- Holds a garden gate shut. The closing latch bar must lift it unaided; it drops behind the bar, and one finger releases it with under 20 N.
- Datum: its pivot, a fixed 6 mm bush. Between the washers on it there is 3.8 mm of room.
- Bar: 8 mm; when shut, 11.5 mm forward of the pivot and level with it. On an unloaded leaf it stands 5 mm higher.
- A flat upright wall 8.4 mm behind the pivot, from 17 mm below to 46 mm above, can serve as a stop.
- The plate beside it has a padlock hole 25.5 mm forward and 20 mm up, for a 6 mm shackle.
- 100 N forward pull on the bar must not open it.
- Ten years of rain and grit, with no upkeep.
- 10,000 a year.

Rain and grit speak against a spring, so the pawl falls by its own weight. It is one flat piece, stamped from 3 mm S355, which leaves 0.8 mm of end play. Its 6.6 mm hole is loose enough to take paint.

The hook closes 1.9 mm in front of the bar and reaches 4.5 mm below the pivot's level. The bar pulls in line with the pivot, and the hook leans in by 1.5 mm, so a pull doesn't lift it. In front of the hook the nose slopes up at 30 degrees, and the closing bar rides under it.

A heel on the wall sets the resting height. A tail rising to 58 mm takes the finger. Tipped back by 46 degrees, the pawl's back meets the wall; the hook is then about 5 mm above the bar, and the centre of gravity still lies in front of the pivot, so it falls again. At 34 g it needs far less than 1 N.

The model, in CadQuery:

```python
"""Pawl."""

from math import cos, radians, sin, sqrt, tan
import cadquery as cq

POST_D = 32
ROD_D = 8
FLAG_L = 30
FLAG_T = 2.5
KNUCKLE_BORE = 6.5
FLAG_ANGLE = 36  # the hinge plates on the post stand radially, turned toward the opening side
DROOP = 5  # the bar stands so much higher until the leaf's weight takes up play and bends post and mesh
CATCH_LAP = 12  # the catch's base, which is the wall behind the pivot, reaches so far over the post
CORNER_R = 2
BAR_REACH = 11.5
SLOT_TOP = DROOP + ROD_D / 2 + 1
CATCH_T = 2.5
PAWL_T, TAIL_TOP = 3, 58
PAWL_LIFT, BACK_STOP = 46, (10, 26)  # lifted so far, its back lies on the base between these heights
TAIL_W, TAIL_ROOT = 10, 34
HUB_R, HEEL_TOP, HEEL_BOTTOM, HEEL_W = 7, -7, -13, 4.5
HOOK_PLAY, HOOK_W, HOOK_TIP, NOSE_REACH, NOSE_ANGLE = 1.5, 3, -4.5, 47, 30
HOOK_UNDERCUT = 1.5  # a pull on the leaf draws the pawl shut
PADLOCK_D, PADLOCK_AT = 7.5, (25.5, 20)  # for a 6 shackle
BUSH_D = 6
PIVOT_PLAY = 0.6


def turned(x, y, angle):
    """The point (x, y) turned about the origin."""
    a = radians(angle)
    return x * cos(a) - y * sin(a), x * sin(a) + y * cos(a)


HINGE_Y = turned(POST_D / 2 + FLAG_L, -(KNUCKLE_BORE + FLAG_T) / 2, -FLAG_ANGLE)[1]
LEAF_Y = HINGE_Y + (ROD_D - KNUCKLE_BORE) / 2
BAR_Y = LEAF_Y - ROD_D
PIVOT_Y = BAR_Y + BAR_REACH
BASE_GAP = -PIVOT_Y - sqrt(CATCH_LAP * (POST_D - CATCH_LAP)) - CATCH_T  # pivot to the face of the catch's base
SIDE = cq.Plane(origin=(0, 0, 0), xDir=(0, -1, 0), normal=(-1, 0, 0))  # the latch's side view


def rounded(corners, thickness):
    """A plate in the side view from corners (x, y) or (x, y, radius)."""
    plate = cq.Workplane(SIDE).polyline([corner[:2] for corner in corners]).close().extrude(thickness)
    for x, y, radius in (corner for corner in corners if len(corner) == 3):
        middle = SIDE.toWorldCoords((x, y, thickness / 2)).toTuple()
        plate = plate.edges("|X").edges(cq.selectors.NearestToPointSelector(middle)).fillet(radius)
    return plate


def pawl_outline():
    hook = BAR_REACH + ROD_D / 2 + HOOK_PLAY
    nose = HOOK_TIP + (NOSE_REACH - hook - HOOK_W) * tan(radians(NOSE_ANGLE))
    tail, small, hub = NOSE_REACH - TAIL_W, PAWL_T / 2, HUB_R * tan(radians(22.5))
    low, high = (turned(-BASE_GAP, up, -PAWL_LIFT) for up in BACK_STOP)
    return [(-BASE_GAP, HEEL_TOP, CORNER_R), (-BASE_GAP, HEEL_BOTTOM, CORNER_R),  # heel: rests on the base
            (HEEL_W - BASE_GAP, HEEL_BOTTOM, CORNER_R),
            (HUB_R, -hub, HUB_R), (HUB_R, SLOT_TOP, ROD_D / 2),  # hub and throat
            (hook + HOOK_UNDERCUT, SLOT_TOP, ROD_D / 2), (hook, HOOK_TIP, small), (hook + HOOK_W, HOOK_TIP, small),  # hook
            (NOSE_REACH, nose, CORNER_R),  # nose: the closing bar lifts it
            (NOSE_REACH, TAIL_TOP, HOOK_W), (tail, TAIL_TOP, HOOK_W), (tail, TAIL_ROOT, HUB_R),  # finger tail
            (*high, HUB_R), (*low, HUB_R), (-HUB_R, hub, HUB_R)]  # back: ends the lift


holes = (
    cq.Workplane(SIDE)
    .circle((BUSH_D + PIVOT_PLAY) / 2)
    .moveTo(*PADLOCK_AT)
    .circle(PADLOCK_D / 2)
    .extrude(PAWL_T)
)
pawl = rounded(pawl_outline(), PAWL_T).cut(holes)

result = pawl
```
